An operator starts and stops a plasma asher from a narrow panel on its front, just under the chamber's door. Heights are from the middle of the panel's fixing holes.

- The panel is of 19 inch width, 482.6 mm, between legs 485 mm apart.
- Four M5 screws hold it to two rails, 465.1 mm apart across and 36 mm in height. Behind the panel, the space between the rails is 445 mm wide. The rails are welded into the frame, so each screw may stand up to 1.5 mm off to either side.
- A steel bar, 5 mm thick, joins the rails behind the panel's foot. Its upper edge is 28.5 mm below the middle.
- The next panel ends 41.4 mm below the middle, and a frame rail begins 43 mm above it.
- An emergency stop with a 22 mm neck and a 60 mm legend disc goes at the right. It is pressed with 40 N.
- Two push buttons with 16 mm necks and 20 mm collars go at the left, one above the other.
- The panel must be earthed through its screws.
- Production is 30 a year.

This panel carries three bought controls and has to fit a slot 84.4 mm high. It is a flat plate of 5052 aluminium, 482.6 x 81.2 x 2.5 mm. That leaves 0.8 mm to the panel below and 2.4 mm to the rail above.

The emergency stop sits 182 mm right of the middle, in a 22.3 mm hole. Its 60 mm disc ends 10.5 mm short of the right-hand rail. This close to the screws, a push bends the plate little: 40 N x 50 x 415 / 465 = 1.8 N m. Across the hole the section modulus is 61 mm³, so the stress is 29 MPa. The bar behind the panel's foot helps, and is left out of this sum.

The buttons sit 181 mm left of the middle in 16.2 mm holes, 30 mm apart, with 10 mm between their collars. The lower one's nut, 20 mm across, ends 3.5 mm above the bar. A hand that strikes the stop is well away from them.

The top edge has two notches, 6 mm wide and 2.1 mm deep.

The four screws pass through level slots, 8 mm long and 5.5 mm high. They let an M5 screw stand (8 - 5) / 2 = 1.5 mm off its place to either side, as the welded rails need. Round holes of 5.5 mm would allow only 0.25 mm, and the panel might not go on.

The plate is laser-cut, with no bends, and powder-coated. The screws' seats are masked, so bare metal earths it.

The model, in FreeCAD:

```python
"""Control strip, seen from the front: x to the right, heights along y from the middle of the fixing holes. Its back lies on z = 0."""

import FreeCAD as App
import Part
from FreeCAD import Vector

SIDES = (-1, 1)
CLEAR = {3: 3.4, 4: 4.5, 5: 5.5, 6: 6.6, 8: 9}
PANEL_W, RACK_HOLES = 482.6, 465.1
PANEL_T = 2.5
SEAM = 0.8
STRIP_H = 82
STRIP_SCREW_Z = 18
SCREW_SLOT = 8  # an M5 screw may stand 1.5 off to either side
STOP_X = 182
BUTTON_X, BUTTON_Z = -181, (15, -15)
STRIP_NOTCH_X = 188


def corners(w, h):
    return [(sx * w / 2, sy * h / 2) for sy in SIDES for sx in SIDES]


def slab(w, h, z0, z1, r, at=(0, 0)):
    x, y = at
    box = Part.makeBox(w, h, z1 - z0, Vector(x - w / 2, y - h / 2, z0))
    upright = [e for e in box.Edges if e.BoundBox.ZLength > (z1 - z0) / 2]
    return box.makeFillet(r, upright)


def holes(d, z0, z1, at):
    return [Part.makeCylinder(d / 2, z1 - z0, Vector(x, y, z0)) for x, y in at]


def slots(long, wide, z0, z1, at):
    """Level, with round ends."""
    r, off, solids = wide / 2, (long - wide) / 2, []
    for x, y in at:
        edges = []
        for s in SIDES:
            a, tip, b, c = [Vector(x + s * u, y + s * v, z0) for u, v in ((off, -r), (long / 2, 0), (off, r), (-off, r))]
            edges += [Part.Arc(a, tip, b).toShape(), Part.makeLine(b, c)]
        solids.append(Part.Face(Part.Wire(edges)).extrude(Vector(0, 0, z1 - z0)))
    return solids


strip = slab(PANEL_W, STRIP_H - SEAM, 0, PANEL_T, r=1)
cuts = slots(SCREW_SLOT, CLEAR[5], 0, PANEL_T, corners(RACK_HOLES, 2 * STRIP_SCREW_Z))
cuts += holes(22.3, 0, PANEL_T, [(STOP_X, 0)])
cuts += holes(16.2, 0, PANEL_T, [(BUTTON_X, z) for z in BUTTON_Z])
cuts += [slab(6, 5, 0, PANEL_T, r=1, at=(s * STRIP_NOTCH_X, STRIP_H / 2)) for s in SIDES]

result = strip.cut(cuts).removeSplitter()
Part.show(result)
```
